- Beam across the base frame of a compact substation. It carries the floor, the switchgear and the transformer to the two side channels.
- Side channels: 120 mm high, flanges 55 mm, 6 mm thick throughout. Their backs face outward, 2,280 mm apart, and their flanges point inward.
- The frame stands on a flat plinth, and 3 mm floor sheets lie on top of it. Nothing may stand out of the 120 mm height.
- One of the beams lies under the joint between two floor sheets and must give each at least 20 mm of seat.
- Worst load, with the station hanging from a crane: half of the transformer with its oil and tray (1,950 kg, estimated), so 4.8 kN at each of two points, 330 mm either side of the middle.
- One beam takes a round earth boss, 35 mm across, on its upright face.
- Outdoors, over a damp cable trench.
- Five alike in each station, 1,000 a year.

The beam has to end flush with the side channels above and below, so I use the same rolled section: S235 channel, 120 x 55 x 6 mm. It is sawn to 2,268 mm, which reaches from web to web.

The transformer bends it with 4,780 × (1,134 − 330)/46,300 = 83 MPa.

The side channels' flanges are in the way at both ends. I cope the beam's own flanges there, which leaves a tongue of web to go between them and meet the web behind. Copes only as deep as the flange, 6 mm, would leave a tongue 108 mm high, which doesn't go in: the flanges are just 108 mm apart, and a rolled channel has a fillet in each root, where the tongue's square corners land. So the copes are 14 mm deep, above and below, which leaves a tongue 92 mm high and clears fillets of up to 8 mm. At the root of that tongue only the web is left: 4,780 × 49/8,460 = 28 MPa. The cutter leaves a radius of 16 mm in that corner, so no sharp notch starts a crack.

The 55 mm flange gives each of two floor sheets 27.5 mm of seat. The open channel also leaves a flat web for the earth boss.

The part in build123d (millimetres):

```python
"""Cross member."""

from itertools import product as combinations_of
from build123d import *

def row(count, pitch, middle=0):
    """Evenly spaced places about a middle."""
    return [middle + (k - (count - 1) / 2) * pitch for k in range(count)]


def grid(*rows):
    return list(combinations_of(*rows))


WIDTH = 2300
BASE_H, BASE_FLANGE, BASE_T, BASE_INSET = 120, 55, 6, 10
BASE_W = WIDTH - 2 * BASE_INSET
COPE_R, COPE_DEPTH = 16, 14  # deep enough to clear the side channels' flanges and root fillets
COPE = (2 * (BASE_FLANGE + COPE_R), 3 * COPE_R)  # the cutter's sweep at each corner of a cross member
COPE_SPOTS = grid(row(2, BASE_W), [0], row(2, BASE_H - 2 * COPE_DEPTH + COPE[1], BASE_H / 2))
CUT = Mode.SUBTRACT
X, Y, Z = Vector(1, 0, 0), Vector(0, 1, 0), Vector(0, 0, 1)


def facing(point, z_dir, x_dir=None):
    """A place at a point, with its z axis along z_dir."""
    z_dir = Vector(z_dir)
    return Location(Plane(origin=point, x_dir=x_dir or (Y if abs(z_dir.X) > 0.1 else X), z_dir=z_dir))


def outline(points):
    return Face(Wire.make_polygon([Vector(*p) for p in points]))


def channel(height, width, wall):
    """Rolled channel section, its back on x = 0 and its foot on y = 0."""
    return outline([(0, 0), (width, 0), (width, wall), (wall, wall), (wall, height - wall), (width, height - wall), (width, height), (0, height)])


def run(section, axis, start, end, mode=Mode.ADD):
    """Extrudes a section along an axis. Its points are (y, z) for X, (x, z) for Y and (x, y) for Z."""
    plane = Plane.YZ if axis is X else Plane.XZ if axis is Y else Plane.XY
    extrude(Pos(axis * start) * (plane * section), amount=end - start, dir=axis, mode=mode)


def windows(points, width, height, axis=Z, r=3, length=20):
    """Openings with round corners, each centred on its point."""
    with BuildSketch(*[Plane(facing(p, axis)) for p in points], mode=Mode.PRIVATE) as openings:
        RectangleRounded(width, height, r)
    extrude(openings.sketch, amount=length / 2, both=True, mode=CUT)


def both(half):
    return -half, half


with BuildPart() as part:
    run(channel(BASE_H, BASE_FLANGE, BASE_T), X, *both(BASE_W / 2 - BASE_T))
    windows(COPE_SPOTS, *COPE, Y, COPE_R, 3 * BASE_FLANGE)  # coped into the side channels

result = part.part
```
